An intermediate gear in a robot's wrist turns on a 6202 bearing: 15 mm bore, 11 mm wide, inner ring about 21 mm across. Design the fixed stub that carries this bearing on the aluminium housing.

Zero is the face of the housing's boss:
- In the boss is a 12 mm fitted hole, 3 mm deep, with an M6 thread below it.
- The bearing's inner ring has to start 3 mm above the boss, to bring the gear in line with its neighbours.
- A hardened washer, 20 mm across, and an M6 screw close the stack from outside, with about 8 kN.

The gears on both sides push the same way, together with up to 730 N. Grease surrounds it all. Two per robot makes 800 a year.

The screw should do the holding, so the stub is a turned C45 sleeve with a 6.6 mm hole right through.

A spigot of 11.96 mm, 2.5 mm long, finds the fitted hole without touching its floor. A collar 20 mm across and 3 mm thick then lifts the bearing to its height, and stays within the inner ring's edge.

The 15 mm seat is 10.5 mm long, 0.5 mm less than the bearing. So the washer presses on the ring and not on the stub, and the clamping force runs through ring and collar into the boss.

The gear force acts 8.5 mm above the boss: 730 N × 8.5 mm = 6.2 N m. The clamped collar resists about 8 kN × 10 mm = 80 N m before it tips over its edge.

CAD program (build123d, mm):

```python
"""Idler pin. z = 0 is where the bearing starts, 3 mm above the boss's face; +z leads away from the boss."""

import math
from types import SimpleNamespace as Sizes
from build123d import *

PLAY = 0.04
CLEARANCE = {3: 3.4, 4: 4.5, 5: 5.5, 6: 6.6, 8: 9, 10: 11, 12: 13.5, 16: 17.5, 20: 22}
BEARINGS = {"6002": (15, 32, 9), "6202": (15, 35, 11), "6302": (15, 42, 13), "6802": (15, 24, 5), "6806": (30, 42, 7), "6807": (35, 47, 7), "6808": (40, 52, 7), "6809": (45, 58, 7),
            "6813": (65, 85, 10), "6816": (80, 100, 10), "6818": (90, 115, 13), "6902": (15, 28, 7), "6905": (25, 42, 9)}
CROSS_D = 15
IDLER_SPIGOT = 12
TREE = []  # a record of the piece's machined features, in order; the shape doesn't depend on it


def record(kind, face=Plane.XY, **sizes):
    TREE.append(Sizes(kind=kind, face=face, **sizes))


def corner(points, k):
    """A corner of a polygon, the two ways that lead from it, and its size."""
    before, here, after = (Vector(*points[(k + step) % len(points)][:2]) for step in (-1, 0, 1))
    return here, (before - here).normalized(), (after - here).normalized(), points[k][2] if len(points[k]) > 2 else 0


def chamfered(points):
    """The plain corners of a polygon of (u, v) or (u, v, chamfer)."""
    found = [corner(points, k) for k in range(len(points))]
    return [(round(p.X, 4), round(p.Y, 4)) for here, back, on, size in found for p in ((here + back * size, here + on * size) if size else (here,))]


def outline(points, plane=Plane.XY):
    """A sketch through (u, v) or (u, v, corner radius)."""
    ends, edges = [], []
    for k in range(len(points)):
        here, back, on, radius = corner(points, k)
        half = math.radians(back.get_angle(on)) / 2
        ends.append([here + way * radius / math.tan(half) for way in (back, on)])
        if radius:
            edges.append(Edge.make_three_point_arc(ends[-1][0], here + (back + on).normalized() * radius * (1 / math.sin(half) - 1), ends[-1][1]))
    edges += [Edge.make_line(a[1], b[0]) for a, b in zip(ends, ends[1:] + ends[:1]) if (a[1] - b[0]).length > 1e-6]
    face = Face(Wire(edges))
    return plane.location * (face if face.normal_at().Z > 0 else -face)


def spin(points, at=Plane.XY, mode=Mode.ADD):
    """Revolves (radius, height) or (radius, height, corner radius) about the plane's normal."""
    revolve(at.location * outline(points, Plane.XZ), Axis(at.origin, at.z_dir), mode=mode)


def turned(points, ground=(), bored=()):
    """A turned body about z, through (radius, z) or (radius, z, chamfer). ground, bored: the outer and inner diameters that are ground."""
    record("turned", points=chamfered(points), ground=ground, bored=bored)
    spin(chamfered(points))


width, hole, spigot_r = BEARINGS["6202"][2], CLEARANCE[6] / 2, (IDLER_SPIGOT - PLAY) / 2
with BuildPart() as pin:
    turned([(hole, -5.5), (spigot_r, -5.5, 0.5), (spigot_r, -3), (CROSS_D / 2 + 2.5, -3), (CROSS_D / 2 + 2.5, 0), (CROSS_D / 2, 0), (CROSS_D / 2, width - 0.5, 0.5), (hole, width - 0.5)])

result = pin.part
```
